Wound in place on a motor's tooth, this coil must give at least 195 ampere-turns at 9 A. From the front face of the 73 mm core, insulation reaches 3.5 mm beyond each end and 5.77 mm to each side of the tooth's centre plane; cheeks 7.6 mm high bound the coil at 40.4 and 52.8 mm from the motor's axis, the next tooth with the same coil stands at 30 degrees, and a 2.5 mm needle must still pass between them. Both ends leave at the rear, through a board that lies from 7.6 to 9.2 mm behind the core, and we need 144,000 coils a year.

At 9 A, 22 turns give 198 ampere-turns. I choose 1.2 mm copper wire, which carries 8 A/mm², with 0.035 mm of enamel, so it is 1.27 mm overall.

The turns lie in three layers of eight, seven and seven at a pitch of 1.32 mm. The last layer stays at least 1.6 mm from the slot's middle, so facing coils leave more than 3 mm for the needle. Over the ends the coil reaches 7.4 mm, just inside the cheeks.

In the slots the wire runs straight. It steps to the next row in the two front bends and climbs to the next layer at the rear, where the tails are as well. The bend radius grows with each layer, from 1.7 mm at the wire's centre.

Both tails end 10 mm behind the core, which leaves 0.8 mm standing out of the board to solder.

The part in CadQuery (millimetres):

```python
"""Stator coil."""

import cadquery as cq

SHEET_T = 0.5
SHEETS = 146
CORE_L = SHEETS * SHEET_T
TOOTH_W = 11
SHOE_BACK = 40.4
SLOT_FLOOR = 52.8
LINER_T = 0.25
LINER_PLAY = 0.02
SADDLE_T = 3.5
WIRE_D, ENAMEL, WIRE_PITCH, WIRE_BEND_R, WIRE_TAIL = 1.2, 0.035, 1.32, 1.7, 10  # grade 2 enamel
WINDING = [range(7, -1, -1), range(1, 8), range(6, -1, -1)]
ROWS = 9
LINER_INSIDE = LINER_PLAY + LINER_T


def coil_corners():
    """The wire's way round the tooth, as corners (x, y, z, bend radius, advance in x); z = 0 is the front of the core.
    It steps to the next row in the two front bends, and climbs to the next layer at the rear."""
    row_x = lambda row: (SHOE_BACK + SLOT_FLOOR) / 2 + ((ROWS - 1) / 2 - row) * WIRE_PITCH
    x, rear, bend = row_x(ROWS - 1), CORE_L + WIRE_TAIL, 0
    corners = []
    for layer, rows in enumerate(WINDING):
        flank = TOOTH_W / 2 + LINER_INSIDE + ENAMEL + WIRE_D / 2 + layer * WIRE_PITCH
        over = SADDLE_T + ENAMEL + WIRE_D / 2 + layer * WIRE_PITCH
        for row in rows:
            corners.append((x, flank, rear, bend, 0))
            step, rear, bend = (row_x(row) - x) / 2, CORE_L + over, WIRE_BEND_R + layer * WIRE_PITCH
            corners += [(x, flank, -over, bend, step), (x + step, -flank, -over, bend, step), (row_x(row), -flank, rear, bend, 0)]
            x = row_x(row)
    return corners[:-1] + [(x, -flank, CORE_L + WIRE_TAIL, 0, 0)]


corners = coil_corners()
ways = [cq.Vector(0, b[1] - a[1], b[2] - a[2]).normalized() for a, b in zip(corners, corners[1:])]

wire = []
end = first = cq.Vector(*corners[0][:3])
for (*corner, radius, step), a, b in zip(corners[1:], ways, ways[1:]):
    start = cq.Vector(*corner) - a * radius
    wire.append(cq.Edge.makeLine(end, start))
    end = cq.Vector(*corner) + b * radius + cq.Vector(step, 0, 0)
    if step:
        turn = cq.Wire.makeHelix(4 * abs(step), abs(step), radius, lefthand=step > 0)
        place = cq.Plane(start + b * radius, b * -1, cq.Vector(step, 0, 0)).location
        wire += turn.moved(place).Edges()
    else:
        wire.append(cq.Edge.makeTangentArc(start, a, end))
wire.append(cq.Edge.makeLine(end, cq.Vector(*corners[-1][:3])))

coil = (
    cq.Workplane(cq.Plane(first, cq.Vector(-1, 0, 0), ways[0]))
    .circle(WIRE_D / 2 + ENAMEL)
    .sweep(cq.Wire.assembleEdges(wire), isFrenet=True, transition="transformed")
)

result = coil
```
